The underside of a camera head's pan drum needs a lid, 20 a year. It protects a drive board and comes off for service.

The drum's mouth is a recess 86.6 mm across. At its edge lies an O-ring of 1.5 mm cord, 83 mm inside, in a step 1.2 mm deep. The lid closes level with the ends of four M2.5 threaded posts, which stand on a 29 mm radius, 90° apart. It carries no load but the seal's push.

The drum hangs with this side down, in halls and under open roofs. Any water that gets in from above, or condenses inside, ends up on the lid and has to get out again.

A flat disc is enough, laser-cut from 1.52 mm sheet of 5052 and finished without a bend or a machined face. At 86 mm across it has 0.3 mm of play all round in the recess, which suits a laser-cut edge, and still covers the O-ring.

Four 2.9 mm holes pass the M2.5 screws. These pull the disc solid onto the posts, so the seal is pressed no further, however hard someone tightens. A stiff lid would press it from 1.5 to 1.2 mm, a fifth of its cord. Rubber of 70 Shore then pushes with about 1 N per millimetre, 250 N in all, which would bend the disc's edge, 14 mm outside the screws, out by 0.2 mm. The two balance with the edge about 0.1 mm out and the cord at 1.3 mm, an eighth, which still keeps out splashes.

Since the lid is the lowest face of the drum, a sealed lid alone would hold water under the board. A 5 mm drain hole in the middle lets it out; facing down, it takes in little rain. At 2 mm it would be too small: surface tension can carry 4 × 0.072 N/m / 0.002 m = 144 Pa there, or 15 mm of water, and less the sheet and the hanging drop that would leave up to 12 mm standing on the lid. At 5 mm it carries 58 Pa, or 6 mm, and the same sum leaves only some 2 mm.

CAD program (CadQuery, mm):

```python
"""Pan cover."""

import math
import cadquery as cq

CLEAR = {2.5: 2.9, 3: 3.4, 4: 4.5, 5: 5.5}
DRUM = 95
POST_R = 29
COVER_T = 1.52
RIM_WIDE = 4.5
DRAIN_D = 5  # surface tension would hold water on the lid over a smaller hole


def polar(r, angle):
    return r * math.cos(math.radians(angle)), r * math.sin(math.radians(angle))


def circle_of(d, count, start=0):
    return [polar(d / 2, start + 360 * k / count) for k in range(count)]


POSTS = circle_of(2 * POST_R, 4, 45)

cover = (
    cq.Workplane("XY")
    .circle(DRUM / 2 - RIM_WIDE)
    .pushPoints(POSTS)
    .circle(CLEAR[2.5] / 2)
    .pushPoints([(0, 0)])
    .circle(DRAIN_D / 2)
    .extrude(COVER_T)
)

result = cover
```
